A micro servo's first reduction gear turns freely on a fixed 1.0 mm steel pin and passes the motor's drive to the next gear. Heights are in mm from the 2.2 mm pad it rests on.

- Motor pinion: 8 teeth, module 0.18, shift +0.45, 5.5 away toward +x, from 0.05 to 2.05. Ratio 6.625:1.
- Motor nose: 2.2 diameter on the pinion's axis, top at -0.05.
- Next wheel: 48 teeth, module 0.2, shift -0.69, 5.75 away toward -x, from 1.05 to 2.15. Ratio 4.8:1.
- A 1.4 shaft stands on that wheel's axis.
- Another gear sits above, underside at 2.45.
- The room round the pin is 9.95 across.

All teeth are 20 degrees. The pinion runs at 31,000 rpm; at stall the meshes carry 1 N and 4.2 N. Expect dry and damp air, and grease. Yearly need: 200,000.

Two ratios on one pin call for a compound gear: 53 teeth below, 10 above. Loads of 1 N and 4.2 N suit plain PA6. It is moulded in one piece, since a cutter could not run out between pinion and wheel.

The wheel is 9.72 mm over its tips. That clears the room by 0.11 mm all round and the neighbouring 1.4 mm shaft by 0.19 mm. It is 0.7 mm thick, which leaves 0.3 mm under the next wheel.

Its teeth pass over the motor's nose. A flat underside would clear it by only 0.05 mm with the gear resting on its pad. So I step the rim up by 0.15 mm outside a radius of 4.2 mm.

Plain nylon swells when damp, so the wheel's teeth are thinned by 0.045 mm. The bore runs 0.04 mm free. Three gates sit in wells outside the thrust pad, so their stubs never rub.

CAD program (CadQuery, mm):

```python
"""First gear. Its underside is z = 0, drawn 0.05 mm above the pad; UPPER_SEAM, DECK_TOP and the heights ending in _Z count from the servo's base."""

import math
import cadquery as cq

UPPER_SEAM = 14.4
DECK_TOP = UPPER_SEAM - 0.8  # the gear deck is sunk, which leaves room for wide teeth
WHEEL_ROOM_D = 9.95
LEAD_IN = 0.15
STAGES = [(0.18, (8, 0.45, 0.9), (53, -0.45, 0.7)), (0.2, (10, 0.45, 0.75), (48, -0.69, 0.6)),
          (0.3, (10, 0.35, 0.65), (28, -0.18, 0.55)), (0.35, (8, 0.35, 0.65), (24, 0.12, 0.65))]
PRESSURE_ANGLE = 20
PINION_THINNING, WHEEL_THINNING = 0, (0.25, 0.1, 0.1, 0.1)  # of a module: all the backlash comes off the wheels, which keeps the pinions' teeth thick
ADDENDUM = 0.95  # of a module: in room air, with all play taken up, every mesh keeps a contact ratio of 1.1
END_PLAY = 0.05  # at each of a stack's three thrust faces: it floats by 0.15
RUN_PLAY, WHEEL_GAP = 0.04, 0.3  # in the gears' precision-moulded bores, and between wheels that overlap
THRUST_H = 0.15
GATE_WELL_D, GATE_WELL_H, GATE_R = 0.9, 0.3, 1.9  # wells sink the gates' stubs below the wheels' faces
FIRST_FACE = 0.7
SECOND_FACE = 1.1
RELIEF_R, RELIEF_H = 4.2, 0.15  # the first wheel's rim is stepped up, clear of the motor's nose
FIRST_Z = DECK_TOP + THRUST_H + END_PLAY
SECOND_Z = FIRST_Z + FIRST_FACE + WHEEL_GAP
THIRD_Z = SECOND_Z + SECOND_FACE + WHEEL_GAP
PIN_D = 1


def polar(radius, angle):
    return radius * math.cos(math.radians(angle)), radius * math.sin(math.radians(angle))


def mouth(d, size):
    """The lead-in of a bore that opens downward."""
    return cq.Workplane(obj=cq.Solid.makeCone(d / 2 + size, d / 2 - size, 2 * size))


def gear_outline(module, teeth, shift, depth, thinning, first_tooth):
    """Involute spur teeth, whose flanks run into fully rounded roots; one tooth points along the angle first_tooth."""
    alpha = math.radians(PRESSURE_ANGLE)
    pitch_r = module * teeth / 2
    base_r, foot_r, tip_r = pitch_r * math.cos(alpha), pitch_r + module * (shift - depth), pitch_r + module * (shift + ADDENDUM)
    radii = [foot_r + (tip_r - foot_r) * (k / 4) ** 1.5 for k in range(5)]

    def roll(r):
        return math.acos(min(base_r / r, 1))

    def half_tooth(r):
        return math.degrees((math.pi / 2 + 2 * shift * math.tan(alpha) - thinning) / teeth + math.tan(alpha) - alpha - math.tan(roll(r)) + roll(r))

    step, foot = 360 / teeth, half_tooth(foot_r)
    # the root's arc leaves the flank along its tangent; root_r is the arc's lowest point
    half_gap = math.radians(step / 2 - foot)
    turn = math.pi / 2 - half_gap - roll(foot_r)
    root_r = foot_r * (math.cos(half_gap) - math.sin(half_gap) * math.tan(turn / 2))

    outline = cq.Workplane("XY").moveTo(*polar(foot_r, first_tooth - foot))
    for k in range(teeth):
        middle = first_tooth + k * step
        rising = [polar(r, middle - half_tooth(r)) for r in radii]
        falling = [polar(r, middle + half_tooth(r)) for r in reversed(radii)]
        outline = (
            outline
            .threePointArc(rising[1], rising[2])
            .threePointArc(rising[3], rising[4])
            .threePointArc(polar(tip_r, middle), falling[0])
            .threePointArc(falling[1], falling[2])
            .threePointArc(falling[3], falling[4])
            .threePointArc(polar(root_r, middle + step / 2), polar(foot_r, middle + step - foot))
        )
    return outline.close()


def pinion_outline(stage, toward):
    """The pinion of a stage, with a tooth toward its wheel."""
    module, pinion, _ = STAGES[stage]
    return gear_outline(module, *pinion, PINION_THINNING, toward)


def wheel_outline(stage, toward):
    """The wheel of a stage, with a gap toward its pinion."""
    module, _, wheel = STAGES[stage]
    return gear_outline(module, *wheel, WHEEL_THINNING[stage], toward + 180 / wheel[0])


def gate_places(radius, count):
    return [polar(radius, k * 360 / count) for k in range(count)]


def compound_gear(stage, toward, face, height, shaft_d):
    """The wheel of one stage under the pinion of the next."""
    bore = cq.Workplane("XY").circle((shaft_d + RUN_PLAY) / 2).extrude(height)
    wells = cq.Workplane("XY").pushPoints(gate_places(GATE_R, 3)).circle(GATE_WELL_D / 2).extrude(GATE_WELL_H)
    return (
        wheel_outline(stage, toward).extrude(face)
        .union(pinion_outline(stage + 1, 0 if stage == 1 else 180).extrude(height))
        .cut(bore)
        .cut(mouth(shaft_d, LEAD_IN))
        .cut(wells)
    )


relief = cq.Workplane("XY").circle(WHEEL_ROOM_D / 2).circle(RELIEF_R).extrude(RELIEF_H)

result = compound_gear(0, 0, FIRST_FACE, THIRD_Z - END_PLAY - FIRST_Z, PIN_D).cut(relief)
```
